This plate carries everything on a small racing quadcopter; we need 3,000 a year. Datum: centre of the rotor square, x aft, y right.

- Motors hang below at (±45, ±45). Each has four 3 mm spacers on a 12 mm circle, on the x and y axes, and a 5 mm centring collar. Each lifts 5 N.
- M3 screws: standoffs (-28, 0), (0, ±34), (36, 0); autopilot posts (±12, ±27); camera hood (-37, ±8); antenna holder (43, 0).
- Press nuts with 4.2 mm shanks: x = -50 and -20, y = ±22.
- A 12 mm strap goes round a battery 34 mm wide, centred at x = 7.
- An XT60 plug, 16.4 x 8.8 mm, passes down at the right rear.
- The hood rises ahead of x = -42.2 within y = ±10.7, the antenna holder behind x = 47.2 within y = ±12.2.

Landings push up with as much as 102 N round one standoff. Shade the 76 mm propellers below as little as possible, and show which end is the nose.

Everything bolts to one flat level, so a routed plate does the job without tooling. Phenolic laminate is light, cuts cleanly and doesn't conduct beside the power leads.

An X with slim arms leaves the propellers their air. The weakest arm section is about 12 mm wide, beside the rear window, 29 mm from the motor. At 3 mm thick it sees 5 x 29 / 18 = 8 MPa. Stiffness decides the thickness, since a 2 mm arm would bend over three times as far. Further out the arm narrows to 8.5 mm, then opens into a four-lobed motor pad.

Two 19 x 5 mm slots, 36 mm apart, take the strap. They and the rear windows are chamfered 0.5 mm on both faces, because webbing and leads rub there. The rear windows are a mirrored pair, though only the right one passes the plug. An arrow-shaped window points to the nose. Landings are to be drop tested.

The part in build123d (millimetres):

```python
"""Main frame."""

from math import radians, sin, sqrt, tan
from build123d import *

ROTOR_XY = 45                                   # the rotors stand on a 90 mm square
ROTORS = {"front left": (-ROTOR_XY, -ROTOR_XY), "rear left": (ROTOR_XY, -ROTOR_XY),
          "rear right": (ROTOR_XY, ROTOR_XY), "front right": (-ROTOR_XY, ROTOR_XY)}
M3_CLEAR = 3.2
FRAME_T, FRAME_CHAMFER = 3, 0.5
FRONT_POST, REAR_POST, SIDE_POST = -28, 36, 34
STANDOFFS = [(FRONT_POST, 0), (0, -SIDE_POST), (REAR_POST, 0), (0, SIDE_POST)]
BOARD_POSTS = [(x, y) for x in (-12, 12) for y in (-27, 27)]
HOOD_SCREWS = [(-37, -8), (-37, 8)]
HOLDER_SCREW = (43, 0)
PAYLOAD_FRONT, PAYLOAD_REAR, PAYLOAD_SIDE = -50, -20, 22
PAYLOAD_POSTS = [(x, y) for x in (PAYLOAD_FRONT, PAYLOAD_REAR) for y in (-PAYLOAD_SIDE, PAYLOAD_SIDE)]
FRAME_NOSE, FRAME_TAIL, FRAME_SIDE = -42, 47, 30
ARM_WIDE, ARM_NARROW, ARM_STEP = 7.5, 4.25, 44.5         # half widths, and where the arm narrows
LOBE_TIP, LOBE_HALF = 8.8, 2.9
MOTOR_PCD, SHAFT_CLEAR, SPACER_CLEAR = 12, 5, 3.1
STRAP_SLOT, STRAP_SLOT_PITCH = (19, 5), 36
BATTERY_X = 7
ARROW = [(-3.5, 0, 1.1), (14, -8, 1.1), (11, 0, 2), (14, 8, 1.1)]
FRONT_WINDOW = [(-45, 20.5, 1.1), (-28.5, 17.5, 1.1), (-38.5, 27, 1.1), (-45, 24.5, 1.1)]
REAR_WINDOW = [(31.5, 5, 2), (42.5, 6, 3), (33, 26, 2.5), (25, 19, 2)]       # passes the power lead's XT60 plug
PRESS_NUT_SHANK = 4.2


def rounded(corners):
    """A polygon of (u, v) or (u, v, corner radius)."""
    points, turns = [Vector(*c[:2]) for c in corners], []
    for k, (point, corner) in enumerate(zip(points, corners)):
        back, on = (points[k - 1] - point).normalized(), (points[(k + 1) % len(points)] - point).normalized()
        radius, half = sum(corner[2:]), radians(back.get_angle(on) / 2)
        leg = radius / tan(half)
        turns.append((point + back * leg, point + (back + on).normalized() * (radius / sin(half) - radius), point + on * leg) if radius else (point,))
    edges = [Edge.make_three_point_arc(*turn) for turn in turns if len(turn) == 3]
    edges += [Edge.make_line(a[-1], b[0]) for a, b in zip(turns, turns[1:] + turns[:1]) if (a[-1] - b[0]).length > 1e-6]
    with BuildSketch() as shape:
        face = Face(Wire(edges))
        add(face if face.normal_at().Z > 0 else -face)
    return shape.sketch


def other_side(corners):
    return [(u, -v, *radius) for u, v, *radius in reversed(corners)]


def on_arm(end, along, across, *radius):
    """A point of the right front (end -1) or right rear (end 1) arm; across is positive towards the craft's side."""
    return (end * (along - across) / sqrt(2), (along + across) / sqrt(2), *radius)


def frame_outline():
    def arm(end):
        """From the craft's side round the motor pad to the arm's inner edge."""
        pad = [(-LOBE_TIP + 0.4, LOBE_HALF, 1.6), (-LOBE_HALF, LOBE_HALF, 3.6), (-LOBE_HALF, LOBE_TIP, 1.6),
               (LOBE_HALF, LOBE_TIP, 1.6), (LOBE_HALF, LOBE_HALF, 4)]
        pad += [(v, u, r) for u, v, r in reversed(pad[:-1])]
        side = [(4, SIDE_POST + 4, 3.9), (4, FRAME_SIDE, 1.2), (8, FRAME_SIDE, 4), (12, FRAME_SIDE + 1.2, 4), (16, FRAME_SIDE, 4),
                (FRAME_SIDE - ARM_WIDE * sqrt(2), FRAME_SIDE, 1.5)]
        return [*[(end * x, y, r) for x, y, r in side], on_arm(end, ARM_STEP, ARM_WIDE, 0.8), on_arm(end, 46.2, ARM_NARROW, 1.2),
                on_arm(end, 54, ARM_NARROW, 10), *[(end * (ROTOR_XY + u), ROTOR_XY + v, r) for u, v, r in pad], on_arm(end, 54, -ARM_NARROW, 6)]

    nose = [on_arm(-1, 48.8, -ARM_NARROW, 1.6), (-55, 25.6, 4.8), (-55, 18, 4.8), (FRAME_NOSE, 15.3, 1.5)]
    tail = [on_arm(1, 45.5, -ARM_NARROW, 1.2), (37.5, 26.5, 3), (FRAME_TAIL, 6.2, 2)]
    right = (arm(-1) + nose)[::-1] + arm(1) + tail
    return rounded(right + other_side(right))


def motor_screws():
    half = MOTOR_PCD / 2
    return [(x + u, y + v) for x, y in ROTORS.values() for u, v in ((half, 0), (0, half), (-half, 0), (0, -half))]


def frame_holes():
    """Diameter: places."""
    return {SPACER_CLEAR: motor_screws(), M3_CLEAR: STANDOFFS + BOARD_POSTS + HOOD_SCREWS + [HOLDER_SCREW],
            PRESS_NUT_SHANK: PAYLOAD_POSTS, SHAFT_CLEAR: list(ROTORS.values())}


def strap_and_lead_ways():
    """The openings that the strap and the power leads pass; their edges are chamfered on both faces."""
    with BuildSketch() as ways:
        add([rounded(REAR_WINDOW), rounded(other_side(REAR_WINDOW))])
        with Locations((BATTERY_X, 0)), GridLocations(STRAP_SLOT_PITCH, 0, 2, 1):
            SlotOverall(*STRAP_SLOT, rotation=90)
    return ways.sketch


def frame_windows():
    with BuildSketch() as windows:
        add([rounded(ARROW), rounded(FRONT_WINDOW), rounded(other_side(FRONT_WINDOW))])
    return windows.sketch


with BuildPart() as frame:
    extrude(frame_outline(), FRAME_T)
    extrude(strap_and_lead_ways(), FRAME_T, mode=Mode.SUBTRACT)
    chamfer(frame.edges().group_by(Axis.Z)[-1], FRAME_CHAMFER)
    chamfer([edge for way in frame.faces().sort_by(Axis.Z)[0].inner_wires() for edge in way.edges()], FRAME_CHAMFER)
    extrude(frame_windows(), FRAME_T, mode=Mode.SUBTRACT)
    for d, places in frame_holes().items():
        with Locations(*places):
            Hole(d / 2)

result = frame.part
```
